Lids on a foam aircraft are held by small hand-turned knobs with M3 studs, and the lids' frame by three M3 screws of the same length. Foam can't hold a thread, so each stud or screw needs a seat set into it.

Datum: the seat's top face, flush with the foam under the lid.

- It takes a brass insert, M3, 4 mm across and 4 mm long, with a knurl that stands out a further 0.3 mm all round, pressed in hot from the top.
- The stud reaches 4.8 mm below the top face.
- Pull: up to 10 N each, from air suction on a lid at 150 km/h.
- Twist: about 0.2 N·m from a firm hand.
- The foam is rigid polypropylene bead foam of 150 g/l, primed for the glue. The seat is bonded into a round bore, 10.2 mm deep and closed at the bottom.
- Damp and grit get in whenever the lids are off.
- 14 per aircraft, so 560 a year.

The task is to pass a small load from brass into weak foam over enough area. The insert alone would offer 58 mm² of side face. A nylon plug 9 mm across and 10 mm long offers 260 mm² above its chamfer.

A 10 N pull then shears the bond with 0.038 MPa, and the 0.2 N·m twist with 200 / (260 x 4.5) = 0.17 MPa, which dense foam can take.

The tightened thread pulls far harder: 0.2 N·m on M3 gives about 200 / (0.2 x 3) = 330 N. The lid bears on the seat's top face, so this pull closes through the nylon and stays out of the foam. A seat glued in too low would hang on its bond instead, with up to 330 / 260 = 1.3 MPa. So press it in flush with a flat plate, and not down to the bottom of the bore, which lies 0.2 mm lower.

PA12 melts round the insert's knurl and holds it. Powder printing suits 560 small plugs a year, since they fill the gaps in a build of larger parts.

The 4 mm hole runs right through, so the stud never bottoms and grit falls past it, into the 5 mm left below. The foam closes the bore there, so the grit has to be blown out from time to time. A 0.8 mm chamfer at the lower end leads the plug into its bore and keeps it from scraping off the glue.

The part in CadQuery (millimetres):

```python
"""Lid anchor."""

import cadquery as cq

ANCHOR_D = 9
ANCHOR_L = 10
INSERT_D = 4

anchor = (
    cq.Workplane("XY")
    .circle(ANCHOR_D / 2)
    .extrude(-ANCHOR_L)
    .faces("<Z")
    .edges()
    .chamfer(0.8)
    .faces(">Z")
    .workplane()
    .hole(INSERT_D)
)

result = anchor
```
